In a two-stage lift, a toothed belt runs beside the moving column. Each of its two runs must be tied to a flat plate that lies some way off. This part fills the distance.

- The belt's back runs 27 mm from the pulley axis; the plate's face is parallel to it at 70 mm.
- A bought toothed clamp, 64 along the belt and 42 across, presses the belt on to this part. Its four M5 holes are spaced 40 along and 31 across.
- The plates are 12 and 15 mm aluminium and can be tapped.
- The pull along the belt reaches 1,200 N, in both directions, at every start and stop.
- Clean, dry space inside a cover.
- Two per machine, 80 a year.

The gap between belt and plate is 70 - 27 = 43 mm, and the part is a solid block of that height. Its footprint copies the clamp, 64 x 42, so the belt's back is supported over the whole clamped length.

The block has four 5.5 mm holes right through, at 40 x 31 about its middle, in line with the clamp's. A plain block couldn't be fastened. The clamp's own screws pass clamp and block and end in the plate, and one set of screws holds the whole stack.

The belt pulls about 44 mm above the plate and tries to tip the block. That is 1,200 N x 0.044 = 53 N m. Across the 40 mm spacing it puts about 660 N on each of two screws, which is little for an M5.

It is milled from 6061-T6 and left bare, as the space is clean and dry. Milling sets the height, which keeps the belt parallel to its pulleys. The upright edges have a 2 mm radius.

CAD program (build123d, mm):

```python
"""Layer belt anchor."""

import math
from collections import defaultdict
from functools import cache
from types import SimpleNamespace as Sizes
from build123d import *

BOTH = (-1, 1)
CUT = Mode.SUBTRACT
TUBE = 80
RING_Z = 1695
RING_TOP = RING_Z + TUBE
GUIDE_15 = Sizes(size=15, w=15, h=15, waist=11, screw=4, sink=5.3, top=28, gap=4.3, block=(62, 34), steel=39, holes=(26, 26), deep=5, kg_m=1.45)
GUIDE_20 = Sizes(size=20, w=20, h=17.5, waist=14.6, screw=5, sink=8.5, top=30, gap=4.6, block=(78, 44), steel=50, holes=(36, 32), deep=6, kg_m=2.21)
GUIDE_25 = Sizes(size=25, w=23, h=22, waist=16.6, screw=6, sink=9, top=40, gap=5.5, block=(84, 48), steel=58, holes=(35, 35), deep=8, kg_m=3.21)
HTD_5 = Sizes(name="5M", pitch=5, teeth=30, w=15, land=0.57, back=1.13, depth=2.1, face=22, flange=51, hub=33, clamp=60)
HTD_8 = Sizes(name="8M", pitch=8, teeth=20, w=20, land=0.69, back=1.54, depth=3.4, face=26, flange=57, hub=38, clamp=64)
SERVO_60 = Sizes(size=60, pilot=50, circle=70, screw=5, shaft=14, out=14, out_l=40, key=5, gear_l=80, motor_l=92, brake_l=27, ratio=5, torque=1.27,
                 name="60", overload=3)
SERVO_80 = Sizes(size=80, pilot=70, circle=90, screw=6, shaft=19, out=20, out_l=45, key=6, gear_l=105, motor_l=108, brake_l=33, ratio=10, torque=2.39,
                 name="80", overload=1.8)  # the drive's torque limit keeps within the gearbox's rating
SERVO_80_LIFT = Sizes(size=80, pilot=70, circle=90, screw=6, shaft=19, out=20, out_l=45, key=6, gear_l=111, motor_l=108, brake_l=33, ratio=12, torque=2.39,
                      name="80 two-stage", overload=1.8)
CLAMP_W = 42
CLAMP_HOLES = (40, 31)
PAD_T = 12
ROW = Sizes(name="Row", x=460, y=428, axis_x=490, gauge=280, span=190, travel=(-20, 912), guide=GUIDE_20, belt=HTD_5, servo=SERVO_60, belt_sides=(-1,),
            plate=(-200, 205, 134), plate_t=12, window=(-40, -45, 92), upright_w=180, gusset_y=55, sink=5.5,
            lift=(-325, 100), lift_servo=SERVO_60, lift_guide=GUIDE_15, rail_gap=36, block_z=(1865, 1965), clamp_z=1870,
            ram=(60, 60), ram_z=(1517, 2365), motor_z=2405, idler_z=1685, cap_z=2447,
            tower=(210, 286), tower_y=385, folds=15, lid=(70, 205), hood=228)
LAYER = Sizes(name="Layer", x=1397, y=847, axis_x=1350, gauge=440, span=250, travel=(-425, 508), guide=GUIDE_25, belt=HTD_8, servo=SERVO_80, belt_sides=BOTH,
              plate=(-357, 263, 170), plate_t=15, window=(-190, -90, 121), upright_w=220, gusset_y=80, sink=6.5,
              lift=(-470, 5), lift_servo=SERVO_80_LIFT, lift_guide=GUIDE_20, rail_gap=60, block_z=(1885, 2025), clamp_z=1883,
              ram=(80, 100), ram_z=(1560, 2665), motor_z=2715, idler_z=1619, cap_z=2772,
              tower=(520, 450), tower_y=847, folds=27, lid=(260, 220), hood=536)
LOOP_ARM = (38, 46)
LOOP_Z = 2018
LOOP_OUT = 13
for belt in (HTD_5, HTD_8):
    belt.r = belt.teeth * belt.pitch / (2 * math.pi)
    belt.outside = round(belt.r + belt.back, 1)
for unit in (ROW, LAYER):
    unit.plate_z = RING_TOP + PAD_T + unit.guide.top
    unit.plate_top = unit.plate_z + unit.plate_t
    unit.pulley_up = unit.plate_top + unit.belt.outside - RING_TOP
    unit.face = unit.ram[0] / 2 + unit.lift_guide.top  # from the ram's middle to the upright
    unit.rail_l = unit.travel[1] - unit.travel[0] + unit.span + unit.guide.block[0]
    unit.lift_rail_l = unit.lift[1] - unit.lift[0] + unit.block_z[1] - unit.block_z[0] + unit.lift_guide.block[0]
    unit.loop_y = unit.y - unit.plate[2] - LOOP_OUT
    unit.loop_ends = (Vector(unit.x + unit.face + unit.plate_t / 2, unit.loop_y, LOOP_Z),
                      Vector(unit.x + (LOOP_ARM[0] - unit.ram[0]) / 2, unit.loop_y, unit.plate_top - unit.lift[0] + 20))  # on the upright, on the ram
PITCH = {3: 0.5, 4: 0.7, 5: 0.8, 6: 1, 8: 1.25, 10: 1.5, 16: 1.5, 20: 2.5}
HOLES = defaultdict(list)  # hole table, in the part's own coordinates
HOLES["Layer belt anchor"] = [Sizes(at=(i * CLAMP_HOLES[0] / 2, j * CLAMP_HOLES[1] / 2, 0), way=(0, 0, 1), d=5.5, depth=LAYER.face - HTD_8.outside, kind="plain")
                              for i in BOTH for j in BOTH]  # right through, for the clamp's M5 screws


def slab(w, l, z0, z1, r=0, at=(0, 0), mode=Mode.ADD):
    """A rectangle about a point, with round corners, extruded from z0 to z1."""
    with BuildSketch(Plane.XY.offset(z0)) as outline:
        with Locations(at):
            RectangleRounded(w, l, r) if r else Rectangle(w, l)
    extrude(outline.sketch, amount=z1 - z0, mode=mode)


def drill(name):
    """Cuts the holes of a piece's table. A blind thread is drilled three pitches deeper."""
    patterns = defaultdict(list)
    for hole in HOLES[name]:
        patterns[hole.d, hole.depth, hole.kind].append(Plane(origin=hole.at, z_dir=hole.way))
    from_mouth = dict(align=(Align.CENTER, Align.CENTER, Align.MIN), mode=CUT)
    for (d, depth, kind), mouths in patterns.items():
        with Locations(*mouths):
            Cone(d / 2, d / 2 - depth, depth, **from_mouth) if kind == "sunk" else Cylinder(d / 2, depth, **from_mouth)
            if kind == "blind":
                Cylinder((d - PITCH[d]) / 2, depth + 3 * PITCH[d], **from_mouth)


@cache
def make_layer_belt_anchor():
    with BuildPart() as part:
        slab(HTD_8.clamp, CLAMP_W, 0, LAYER.face - HTD_8.outside, 2)
        drill("Layer belt anchor")
    return part.part


result = make_layer_belt_anchor()
```
